Inside the hollow base of a robot arm, a bundle of wires rises through the turning waist. This part holds the bundle still below the waist, so that all the twist stays in the free length above.

- Mounting: a flat ceiling, 152 mm above the floor, with two M5 threads 62 and 75 mm behind the waist axis.
- The bundle stands upright. Its rear side is 40 mm behind the axis, and it is to be held 95 mm below the ceiling with a 4.8 mm cable tie.
- The tie must not slide along the part.
- Pull from the wires: up to 50 N, level, in any direction.
- More wires cross below; leave 40 mm free above the floor.
- Dry, with some dust. 300 a year.

The tie point hangs 95 mm below the only mounting face, so a bent strip is enough: a foot on the ceiling and a leg straight down. It is laser cut from 3.04 mm S355, bent once at a 4 mm inner radius and zinc plated.

The strip is 18 mm wide. Its weakest place is the foot at the screw hole next to the bend, where 12.5 mm of width is left. There 50 N on a lever of about 94 mm gives roughly 240 MPa, under the steel's 355.

Two half-round notches of 3 mm radius in the leg's edges seat the tie, so it can't creep up or down. They come free with the laser cut. The leg ends 10 mm beyond their centres, about 47 mm above the floor, and its corners are rounded by 3 mm.

The part in OpenSCAD (millimetres):

```openscad
// Tie bracket, drawn upside down: the ceiling is z = 0 and the leg rises from it.
// The bend starts at x = 0, 47 mm behind the waist axis.

$fn = 96;

SHEET = 3.04;
BEND_R = 4;

thick = SHEET;
foot = 36;
leg = 98;
width = 18;
angle = 90;
foot_holes = [[-15, 0, 5.5], [-28, 0, 5.5]];  // x, y, diameter
leg_holes = [[88, 9, 6], [88, -9, 6]];

corner_r = 3;
eps = 0.01;

// Frame of the bracket's leg: x along it from the end of the bend, z through the sheet.
module leg_of() {
    translate([0, 0, BEND_R + thick])
        rotate([0, -angle, 0])
            translate([0, 0, -BEND_R - thick])
                children();
}

// Point of the bend at radius r, a degrees past the foot.
function bend_point(r, a) = [r * sin(a), BEND_R + thick - r * cos(a)];

// The bent sheet seen from the side, x along the foot and y up.
module side_profile() {
    step = 360 / $fn;
    along_leg = leg * [cos(angle), sin(angle)];
    polygon(concat(
        [[-foot, 0]],
        [for (a = [0 : step : angle]) bend_point(BEND_R + thick, a)],
        [bend_point(BEND_R + thick, angle) + along_leg,
         bend_point(BEND_R, angle) + along_leg],
        [for (a = [0 : step : angle]) bend_point(BEND_R, angle - a)],
        [[-foot, thick]]
    ));
}

// Holes and rounded far corners of the foot (negative length) or leg.
module flange_cuts(length, holes) {
    translate([0, 0, -eps])
        linear_extrude(thick + 2 * eps) {
            for (h = holes)
                translate([h[0], h[1]])
                    circle(d = h[2]);

            mirror([length < 0 ? 1 : 0, 0])
                for (side = [0, 1])
                    mirror([0, side])
                        translate([abs(length) - corner_r, width / 2 - corner_r])
                            difference() {
                                square(corner_r + eps);
                                circle(corner_r);
                            }
        }
}

difference() {
    rotate([90, 0, 0])
        linear_extrude(width, center = true)
            side_profile();

    flange_cuts(-foot, foot_holes);
    leg_of() flange_cuts(leg, leg_holes);
}
```
